Side wall of a welded outdoor robot body, 100 a year. Measure from the middle of its lower edge: y rearward, z up.

- End walls: inner faces y ±232, outer ±235; edge slots 20.4 mm long at z 24.
- Floor tabs: 48 × 3 mm at y ±197, z 0 to 3.
- Gusset tabs: 20 × 3 mm at y ±101, z 85.
- Cross ties: 30 × 3 mm at y ±101, flush with the top.
- Lid's underside: z 164 from y -121.6 to 175.2, then falling 25° forward and 40° rearward. It rests here with up to 350 N in a 3 g bump.
- Axle bearings: 28.575 mm, flanged outside, at y ±187.5, z 26; 0.9 kN radial each.
- Behind the wall, motor axes at y -126.6 and 75.3, z 36, adjustable ±5 mm. Each has four screws at ±12.4 mm both ways, with 9 mm washers, to be fitted from outside.
- A splash cover closes that access, on 5.4 mm standoffs at y ±50 and ±150, z 10 and 62.

One flat plate can do all this: 3 mm 5052-H32, laser-cut, with tabs and notches that hold it square for welding. Tab slots have 0.4 mm play.

The window is 300 × 38 mm with 8 mm corners. The farthest washer edge lies at 126.6 + 5 + 12.4 + 4.5 = 148.5 mm, just inside its end at 150 mm. In height the washers need ±16.9 mm of the ±19 mm.

The finished bearing seats are 28.6 mm, a slip fit, with a 0.3 mm lead-in on the outside. They are reamed and chamfered after welding, since heat moves the sheet. Cut at their finished size, they would leave the reamer nothing to cut: the laser cuts them to 28 mm only, as the program draws them, which leaves 0.3 mm a side. At 0.9 kN the seat bears 900 / (28.6 × 2.7) = 12 MPa.

The top edge follows the lid, and its two ridges are rounded to 6 mm so that they stay clear of the lid's bends. The standoff holes are drilled for clinching.

CAD program (OpenSCAD, mm):

```openscad
// Right wall, seen from outside: x is the brief's y, y is the brief's z, and the outer face lies on z = T.

$fn = 96;

WHEELBASE = 375;
TYRE_D = 254;
AXLE_Z = TYRE_D / 2;
T = 3;  // sheet
TUB_L = 470;
TUB_Z = 101;  // underside above the ground
INNER_Y = TUB_L / 2 - T;
TAB_PLAY = 0.4;
STITCH_L = 48;
SIDE_TABS = [[-197, STITCH_L], [197, STITCH_L]];  // floor into the side walls, beyond the covers' ends: y, length
CORNER_TAB = [24, 20];  // side wall into the end wall: height of its middle, length
RAIL_H = 65;  // height of the inner rail's top, on which the gussets stand, above this wall's lower edge
BRACE_Y = 101;  // gussets and cross ties
GUSSET_TAB = 20;
TIE_W = 30;  // its welds are dressed flush under the lid
SEAT_D = 28.6;  // finished slip fit for an FR8 bearing
SEAT_REAM = 0.6;  // what the laser leaves on its diameter; reamed and given its lead-in after welding
SEATS = [for (end = [-1, 1]) [end * WHEELBASE / 2, AXLE_Z - TUB_Z]];  // bearing seats
WINDOW_L = 300;  // reaches the motor screws and chains
WINDOW_H = 38;
WINDOW_R = 8;
COVER_LAP = 14;
STANDOFF_D = 5.4;  // self-clinching M3 standoffs in the side wall; the cover is screwed hard onto them, which sets the gasket's squeeze
COVER_SCREWS = [for (side = [-1, 1], y = [-150, -50, 50, 150]) [y, side * (WINDOW_H + COVER_LAP) / 2]];  // hexagon heads, for a spanner behind the tyres
LID_T = 2;
LID_TOP = 267;  // height of the flat top
LID_EAVE = 212;  // height of the two ends
FRONT_SLOPE = 25;
REAR_SLOPE = 40;
FRONT_GAP = 3;  // between the lid's front skirt and the front wall
KNUCKLE_D = 4.5;
LID_FRONT = -(TUB_L / 2 + FRONT_GAP + LID_T);
LID_REAR = TUB_L / 2 + KNUCKLE_D + LID_T;
MOTOR_Z = 137;

eps = 0.01;

// Height of the surface that lies depth under the lid's outside.
function lid_height(y, depth) = min(
    LID_EAVE + (y - LID_FRONT) * tan(FRONT_SLOPE) - depth / cos(FRONT_SLOPE),
    LID_TOP - depth,
    LID_EAVE + (LID_REAR - y) * tan(REAR_SLOPE) - depth / cos(REAR_SLOPE));

// The ends (y) of that surface's flat top, front and rear.
function lid_corners(depth) =
    let (rise = LID_TOP - LID_EAVE)
    [LID_FRONT + rise / tan(FRONT_SLOPE) + depth * tan(FRONT_SLOPE / 2),
     LID_REAR - rise / tan(REAR_SLOPE) - depth * tan(REAR_SLOPE / 2)];

function arc(centre, r, from, to, steps = 12) =
    [for (i = [0 : steps]) centre + r * [cos(from + (to - from) * i / steps), sin(from + (to - from) * i / steps)]];

corners = lid_corners(LID_T);
top_y = LID_TOP - LID_T - TUB_Z;
top_r = 2 * T;

module slot(at, size) {
    translate(at) square(size, center = true);
}

module blank() {
    polygon(concat(
        [[-INNER_Y, 0], [INNER_Y, 0], [INNER_Y, lid_height(INNER_Y, LID_T) - TUB_Z]],
        arc([corners[1] - top_r * tan(REAR_SLOPE / 2), top_y - top_r], top_r, 90 - REAR_SLOPE, 90),
        arc([corners[0] + top_r * tan(FRONT_SLOPE / 2), top_y - top_r], top_r, 90, 90 + FRONT_SLOPE),
        [[-INNER_Y, lid_height(-INNER_Y, LID_T) - TUB_Z]]));
    translate([0, CORNER_TAB[0]])
        square([TUB_L, CORNER_TAB[1]], center = true);
}

module window() {
    offset(r = WINDOW_R)
        square([WINDOW_L - 2 * WINDOW_R, WINDOW_H - 2 * WINDOW_R], center = true);
}

linear_extrude(height = T)
    difference() {
        blank();
        for (tab = SIDE_TABS)
            slot([tab[0], 0], [tab[1] + TAB_PLAY, 2 * T]);
        for (y = [-BRACE_Y, BRACE_Y]) {
            slot([y, top_y], [TIE_W + TAB_PLAY, 2 * T]);
            slot([y, RAIL_H + GUSSET_TAB], [T + TAB_PLAY, GUSSET_TAB + TAB_PLAY]);
        }
        translate([0, MOTOR_Z - TUB_Z]) {
            window();
            for (p = COVER_SCREWS)
                translate(p) circle(d = STANDOFF_D);
        }
        for (p = SEATS)
            translate(p) circle(d = SEAT_D - SEAT_REAM);
    }
```
